A tabletop robot arm stands on a flat steel plate. The wiring inside its base is reached from below, through a round opening in that plate. This part closes the opening and carries a small junction board. Heights are from the plate's underside, which lies on the bench.

- Opening: 94 mm across, with a recess round it 110 mm across and 4 mm deep.
- Threads in the recess: four M3 on a 101 mm circle, 90° apart.
- Board: four M3 threaded posts on a 54 mm square, centred and in line with the four threads, standing on the upper face.
- Nothing, screw heads included, may touch the bench.
- Load: the board's weight, and about 30 N when plugs are pushed in.
- Dry rooms; 40 a year.

The job is a flat lid with eight holes, so I laser cut it from 2 mm mild steel, tumble the edges and powder coat it. No bend or machining is needed.

The disc is 109 mm across, which leaves 0.5 mm all round in the recess and laps the opening's edge by 7.5 mm. The thickness follows from the recess: 2 mm of plate and a 1.65 mm button head make 3.65 mm of the 4 mm, so the heads stay off the bench with 0.35 mm to spare before the coats.

All eight holes are 3.4 mm, the clearance for M3. Four lie on the 101 mm circle, with 2.3 mm of metal outside them. The other four lie on the 54 mm square, and their screws enter the board's posts from below. One hole size and one screw type cover both jobs.

The model, in CadQuery:

```python
"""Base cover. z = 0 is its lower face, 2 mm above the plate's underside."""

import math
import cadquery as cq

METRIC = {3: dict(clear=3.4)}  # clearance hole
COVER = dict(d=109, thick=2, pcd=101, screws=4)
JUNCTION = dict(posts=54)  # the board on the cover that fuses the four joints' feeds


def polar(r, angle):
    return r * math.cos(math.radians(angle)), r * math.sin(math.radians(angle))


def circle(pcd, count, start=None):
    """Points on a bolt circle; without a start they straddle the x axis."""
    return [polar(pcd / 2, (180 / count if start is None else start) + k * 360 / count) for k in range(count)]


def square(side):
    return [(x * side / 2, y * side / 2) for x, y in ((1, 1), (-1, 1), (-1, -1), (1, -1))]


COVER_SCREWS = circle(COVER["pcd"], COVER["screws"])
JUNCTION_POSTS = square(JUNCTION["posts"])

cover = (
    cq.Workplane("XY")
    .circle(COVER["d"] / 2)
    .pushPoints(COVER_SCREWS + JUNCTION_POSTS)
    .circle(METRIC[3]["clear"] / 2)
    .extrude(COVER["thick"])
)

result = cover
```
